Design the toothed body that carries a small motor's torque from its shaft to a mating gear. We need 5,000 a year.

Measure from the end face on the toothed side, along the shaft axis.

- **Shaft:** 6 mm h6, running right through. To carry the load below it has a flat, 0.5 mm deep, under the screw.
- **Screw:** one M5 × 0.8 flat-point set screw, 12 mm long, radial, axis at 14 mm. It comes in from outside and presses on the shaft with 3,000 N. On a round shaft its outer end must not stand more than 0.5 mm proud.
- **Mates:** steel gears, module 1, 20°. Centres are 54 mm with 72 teeth and 36 mm with an identical gear, where backlash must be 0.05 to 0.25 mm.
- **Load:** 1.5 N m running, 2 N m at starts, either direction, up to 1,200 rpm, greased.
- **Room:** 20 mm along the shaft.

Users must be able to re-bore it to 12 mm with ordinary tools. It is stored bagged, indoors.

The centres give 2 × 54 − 72 = 36 teeth, so the tips are 38 mm across. Thinning each tooth by 0.07 mm gives an identical pair 0.14 mm of backlash.

Re-boring rules out hardening, so I use C45 steel, turned from bar and hobbed. A 10 mm face keeps root stress near 111 / (10 × 0.38) = 29 MPa at 2 N m.

The screw would cut through teeth, so it gets a plain hub from 10 to 18 mm, with 4 mm on each side of its axis. At 30 mm diameter the hub wall is 12 mm, which matches the screw, and 9 mm remains after re-boring. The 12 mm screw would then stand 3 mm proud on a round shaft, so whoever re-bores the gear to 12 mm must also change to an M5 screw 8 mm long, which ends 1 mm below the surface. The hub also lies 1.75 mm below the tooth roots, so the hob runs out freely.

The tapped hole goes through one wall only. Its 5.8 mm countersink clears the thread all round on the curved hub. The bore is 6 H7 with 1 mm countersinks at both ends to lead the shaft in. Oil protects the steel without closing the bore.

The part in build123d (millimetres):

```python
"""Gear."""

from math import acos, cos, degrees, hypot, pi, radians, sin, tan
from build123d import *

MODULE = 1
TEETH = 36
PRESSURE_ANGLE = 20
BACKLASH = 0.07  # taken off each tooth's thickness
ROOT_LAND = 0.2  # between the two fillets of a gap
FACE_WIDTH = 10
TIP_CHAMFER = 0.6
PITCH_R = MODULE * TEETH / 2
TIP_R = PITCH_R + MODULE
ROOT_R = PITCH_R - 1.25 * MODULE
ALPHA = radians(PRESSURE_ANGLE)
BASE_R = PITCH_R * cos(ALPHA)
FORM_R = hypot(BASE_R, PITCH_R * sin(ALPHA) - MODULE / sin(ALPHA))  # where the involute begins
LENGTH = 18
HUB_D = 30
HUB_CHAMFER = 0.7
HUB_FILLET = 0.5
BORE_D = 6  # ISO 286 H7, for a 6 h6 shaft
BORE_CHAMFER = 1
SCREW_D = 5
COUNTERSINK_D = 5.8  # clears the thread all round on the curved hub
COUNTERSINK_ANGLE = 118  # a twist drill's point, slim enough to pass the teeth
SCREW_Z = (FACE_WIDTH + LENGTH) / 2


def polar(radius, angle):
    return Vector(radius * cos(angle), radius * sin(angle))


def flank_point(radius):
    """Point on the +y involute flank of the tooth that lies along +x."""
    pressure = acos(BASE_R / radius)
    half_tooth = (pi * MODULE / 2 - BACKLASH) / (2 * PITCH_R)
    return polar(radius, half_tooth + (tan(ALPHA) - ALPHA) - (tan(pressure) - pressure))


def tooth_gap():
    """Section of the gap between the first two teeth, open past the tip circle."""
    middle = pi / TEETH
    radii = (FORM_R, (FORM_R + PITCH_R) / 2, PITCH_R, (PITCH_R + TIP_R) / 2, TIP_R, TIP_R + MODULE / 4)
    with BuildSketch() as gap:
        with BuildLine():
            flank = Spline([flank_point(radius) for radius in radii])
            root_end = polar(ROOT_R, middle - ROOT_LAND / 2 / ROOT_R)
            TangentArc(flank @ 0, root_end, tangent=-(flank % 0))
            mirror(about=Plane.XZ.rotated((0, 0, degrees(middle))))
            RadiusArc(root_end, polar(ROOT_R, middle + ROOT_LAND / 2 / ROOT_R), -ROOT_R)
            Line(*vertices().sort_by_distance((0, 0, 0))[-2:])
        make_face()
    return gap.sketch


gap = tooth_gap()
with BuildPart() as gear:
    # Turned blank
    with BuildSketch(Plane.XZ) as section:
        Polygon((BORE_D / 2, 0), (TIP_R, 0), (TIP_R, FACE_WIDTH), (HUB_D / 2, FACE_WIDTH),
                (HUB_D / 2, LENGTH), (BORE_D / 2, LENGTH), align=None)
        fillet(section.vertices().group_by(Axis.X)[1].sort_by(Axis.Y)[0], HUB_FILLET)
        chamfer(section.vertices().group_by(Axis.Y)[-1].sort_by(Axis.X)[-1], HUB_CHAMFER)
        chamfer(section.vertices().group_by(Axis.X)[-1], TIP_CHAMFER)
        chamfer(section.vertices().group_by(Axis.X)[0], BORE_CHAMFER)
    revolve(axis=Axis.Z)
    # Teeth
    with BuildSketch():
        with PolarLocations(0, TEETH):
            add(gap)
    extrude(amount=FACE_WIDTH, mode=Mode.SUBTRACT)
    # Tapped hole, through one wall of the hub
    with Locations(Plane((HUB_D / 2, 0, SCREW_Z), z_dir=(1, 0, 0))):
        CounterSinkHole(SCREW_D / 2, COUNTERSINK_D / 2, depth=HUB_D / 2, counter_sink_angle=COUNTERSINK_ANGLE)

result = gear.part
```
